Two M6 screws hold the back of an aircraft's wing down on its body. Inside the wing they need something solid under their heads. That is this part; one per wing, 100 wings a year.

Datum: the centreline, and the rear face of the wing's rear spar web. The screws stand 76 mm to each side and 22.5 mm aft, with washers 18 mm across. A 9 mm rib runs fore and aft on each side, its inner face 123 mm out; the ribs can be notched from below. The part lies on the wing's 1 mm bottom skin. Under that skin the body's plywood top reaches about 121 mm out on each side; from 4 mm aft it is open for 55 mm to each side of the centreline. Clear height is about 20 mm at the screws and 14 mm at 45 mm aft, and the screw head with its washer takes 7.6 mm.

The body pushes up here with about 370 N at 3 g and about 1 kN in a hard landing. The screws pull only lightly.

The push comes from below and has to reach the spar and both ribs, so I use one bar across the wing instead of a pad under each screw. It is 272 mm long, which takes it through both ribs with 4 mm to spare beyond each; the load then bears upward on the ribs' notches and doesn't hang on glue alone.

Its front edge is glued along the spar web. Its width of 37 mm ends 14.5 mm behind the screws, so the washers have 5.5 mm of wood behind them.

Birch plywood 9 mm thick leaves about 11 mm above it at the screws, enough for washer and head. The body presses only on about 66 mm at each side, where 1 kN is 0.2 MPa. Bending counts for more: if the ribs alone held the bar, 500 N a side, 35 mm in from each rib, would make 17.5 N m. That is 35 MPa in the full section and about 39 MPa at the holes, against some 45 MPa for this plywood along its face grain. So the face grain must run along the bar; the glued spar web then comes as a reserve. The two holes are 6.6 mm. With no other features, it is a short laser cut.

The part in FreeCAD (millimetres):

```python
"""Bolt plate. For the rear bolts; it is glued to the rear spar and to both side ribs.
The origin is midway between the screws, on the underside; y runs aft, and the spar web's rear face is at y = -22.5"""

import FreeCAD as App
import Part
from FreeCAD import Vector

HEAVY_PLY = 9
WING_BOLT_X = 76
BOLT_FROM_WEB = 22.5
BOLT_PLATE_L = 37
NOTCH_X = 123


def holes(shape, d, *places):
    """Cuts round holes through the plate in hand."""
    return shape.cut([Part.makeCylinder(d / 2, HEAVY_PLY + 2, Vector(x, y, -1)) for x, y in places])


def pair(x, y):
    return [(x, y), (-x, y)]


PLATE_HALF = NOTCH_X + HEAVY_PLY + 4

plate = Part.makeBox(2 * PLATE_HALF, BOLT_PLATE_L, HEAVY_PLY, Vector(-PLATE_HALF, -BOLT_FROM_WEB, 0))
plate = holes(plate, 6.6, *pair(WING_BOLT_X, 0))

result = plate
Part.show(result)
```
